Two scrubbing rollers lie 81 mm apart and must turn at the same speed in opposite directions; this gear drives one of them from an acetal gear on the other, which has 54 teeth of module 1.5, a 20° pressure angle and an 8 mm face. It sits on a steel hexagon hub, 22 mm across flats and 8 mm long, with an M5 thread in the shaft's end, and the cover around it leaves a radius of 44 mm and 14 mm of length from the hub's inner end. The torque is 1.7 N m at 260 rpm, with peaks of 3.5 N m, and the motor's full 7 N m if this gear's roller jams, in damp air without grease, and 1,000 are needed a year.

Equal speed at 81 mm centres means the same 54 teeth of module 1.5. I mould the gear in PBT, because unlike plastics run together dry with less wear than acetal on acetal.

At the peak the tooth force is 3.5 / 0.0405 = 86 N. On an 8 mm face that bends the root of these thinned teeth, whose form factor is about 0.32, with 86 / (8 x 1.5 x 0.32) = 22 MPa. If the roller jams, 7 N m makes that 173 N and 45 MPa, which would be too much for damp PA6: it yields at about 40 MPa. PBT yields at about 55 MPa. Sharp roots would raise the stress there, so they have a radius of 0.4 mm. It ends 0.31 mm above the root, and the other gear's tips come no nearer than 0.375 mm.

Both gears grow in damp air and heat, so the teeth are thinned for 0.6 mm of backlash in the pair. The tips have 0.375 mm to the other gear's roots, which allows the gear to grow by 0.9 %. Damp air alone would be too much for PA6: at 80 % humidity it grows in time by about 1.2 %, or 0.5 mm at the tips, and they would jam in the other gear's roots. PBT grows by only about 0.1 %, or 0.04 mm, and stays far under 0.9 % even in water.

A keyway would load plastic at one small spot. A hexagon pocket spreads the torque over six flats. A 2.5 mm cap closes the pocket, and the screw draws the gear on through it. Recesses 2.6 mm deep on both faces leave a 2.8 mm web, close to the rim's thickness, so it shrinks evenly.

The part in FreeCAD (millimetres):

```python
"""Front gear, moulded in PBT."""

import math
import FreeCAD as App
import Part
from FreeCAD import Vector


def polar(radius, degrees):
    return Vector(radius * math.cos(math.radians(degrees)), radius * math.sin(math.radians(degrees)), 0)


MODULE, GEAR_TEETH, GEAR_W, GEAR_HUB, GEAR_HEX, BACKLASH = 1.5, 54, 8, 10.5, 22, 0.6  # the backlash lets both gears grow in damp and heat
ROOT_R = 0.4  # of the tooth roots; it ends below the reach of the other gear's tips


def turned(profile):
    """A solid about z, from (radius, z) points."""
    points = [Vector(r, 0, z) for r, z in profile]
    return Part.Face(Part.makePolygon(points + points[:1])).revolve(Vector(0, 0, 0), Vector(0, 0, 1), 360)


def gear_outline():
    """Involute teeth of 20 degrees."""
    pitch, step = MODULE * GEAR_TEETH / 2, 360 / GEAR_TEETH
    base, tip, root = polar(pitch, 20).x, pitch + MODULE, pitch - 1.25 * MODULE

    def roll(radius):
        angle = math.acos(base / radius)
        return math.degrees(math.tan(angle) - angle)

    flank = [(r, math.degrees((math.pi * MODULE - BACKLASH) / 4 / pitch) + roll(pitch) - roll(r)) for r in (root, pitch, tip)]
    edges = []
    for k in range(GEAR_TEETH):
        rise = [polar(r, k * step - a) for r, a in flank]
        fall = [polar(r, k * step + a) for r, a in flank[::-1]]
        following = polar(root, (k + 1) * step - flank[0][1])
        edges += [
            Part.Arc(*rise).toShape(),
            Part.LineSegment(rise[-1], fall[0]).toShape(),
            Part.Arc(*fall).toShape(),
            Part.LineSegment(fall[-1], following).toShape(),
        ]
    return Part.Face(Part.Wire(edges))


def hexagon(across_flats, length):
    corner = across_flats / 2 / math.cos(math.radians(30))
    outline = Part.makePolygon([polar(corner, 60 * (k % 6)) for k in range(7)])
    return Part.Face(outline).extrude(Vector(0, 0, length))


def make_gear():
    """Its screw draws it on to the steel hub in its hexagon pocket."""
    boss = GEAR_HEX / 2 + 3.5
    gear = gear_outline().extrude(Vector(0, 0, GEAR_W))
    roots = [
        e for e in gear.Edges
        if abs(e.CenterOfMass.z - GEAR_W / 2) < 0.001
        and math.hypot(e.CenterOfMass.x, e.CenterOfMass.y) < MODULE * GEAR_TEETH / 2
    ]
    gear = gear.makeFillet(ROOT_R, roots)
    for z, way in ((0, 1), (GEAR_W, -1)):
        gear = gear.cut(turned([(boss, z), (36, z), (35.7, z + way * 2.6), (boss + 0.3, z + way * 2.6)]))
    gear = gear.fuse(turned([(2.75, GEAR_W), (boss, GEAR_W), (boss - 0.1, GEAR_HUB), (2.75, GEAR_HUB)]))
    gear = gear.cut(hexagon(GEAR_HEX + 0.1, GEAR_W))
    return gear.removeSplitter()


result = make_gear()
Part.show(result)
```
